The console of a paper drill hangs on the machine's two front legs by its back panel. Design that panel. The whole console weighs about 25 kg, of which 8 kg is an electrical mounting plate fixed to this panel.

Datum: middle of the console's lower rear edge, x right, z up. The legs' front faces are the plane y = 0.
- The panel fits inside a welded shell of 1.5 mm sheet, 727 wide between the end walls and 460 high outside.
- The legs have M8 threads at x = ±345, z = 130 and 320.
- A round bearing housing, 90 across, pokes through the plane at x = 0, z = 373.
- Cable bundles pass at x = 280, z = 150 and 220, in grommets for 48 mm holes.
- The mounting plate's four M5 points are at x = -305 and 215, z = 35 and 305. Its rear face stands 10 mm in front of the legs' plane.
- An M5 earth point is needed at x = 280, z = 50.

Make 120 a year.

The load is small: 25 kg on four bolts is about 61 N each in shear, with a similar pull on the upper two. So 1.5 mm DC01 steel will do, laser-cut flat and welded into the shell on all four sides.

The panel is 727 x 457 mm. It sits between the shell's top and floor sheets with its rear face at y = 0, so that it bears directly on the legs.

Four 9 mm holes take the M8 bolts with 0.5 mm of play all round, which helps when a welded console meets a welded frame. The opening for the bearing housing is 94 mm, 2 mm clear all round.

The mounting plate needs threads that stand off the sheet, so its four holes are 7.1 mm for pressed-in standoffs. The earth point gets a 6.4 mm hole for a pressed-in M5 nut. Two 48 mm holes take the cable grommets.

The part in OpenSCAD (millimetres):

```openscad
// Console back.

$fn = 96;

clearance_m8 = 9;
clinch_hole_m5 = 6.4;
standoff_hole_m5 = 7.1;
shell_t = 1.5;
grommet_hole = 48;
peel_t = 1;
frame_w = 730;
table_z = 800;
tube_s = 40;
tube_l = 60;
leg_x = (frame_w - tube_s) / 2;
upper_z = 630;
deck_z = upper_z + tube_s / 2;
rail_beam_skim = 1;
housing_bolt_zs = [470, 660];  // the bolts into the legs, above the floor
console_z0 = 340;
cable_holes = [[280, 560], [280, 490]];  // power and signal through the base
backplate_at = [-45, 510];
backplate_holes = grid(520, 270);
console_earth = [280, 390];
block_h = 30;
x_rail_z = deck_z + peel_t + tube_l - 2 * rail_beam_skim;
seat_rise = 25;
tail_flange_d = 90;
tie_z = x_rail_z + block_h;
x_screw_z = tie_z - peel_t - seat_rise;

inside_w = frame_w - 2 * shell_t;

// The four corners of a centred hole pattern.
function grid(across, along) =
    [for (i = [-1, 1], j = [-1, 1]) [i * across / 2, j * along / 2]];

// Holes at [x, height above the floor].
module holes(d, points) {
    for (p = points)
        translate([p[0], p[1] - console_z0])
            circle(d = d);
}

module wall_profile() {
    difference() {
        translate([-inside_w / 2, shell_t])
            square([inside_w, table_z - console_z0 - 2 * shell_t]);

        holes(clearance_m8, [for (s = [-1, 1], z = housing_bolt_zs) [s * leg_x, z]]);
        holes(grommet_hole, cable_holes);
        holes(tail_flange_d + 4, [[0, x_screw_z]]);
        holes(clinch_hole_m5, [console_earth]);
        holes(standoff_hole_m5, [for (p = backplate_holes) backplate_at + p]);
    }
}

rotate([90, 0, 0])
    linear_extrude(height = shell_t)
        wall_profile();
```
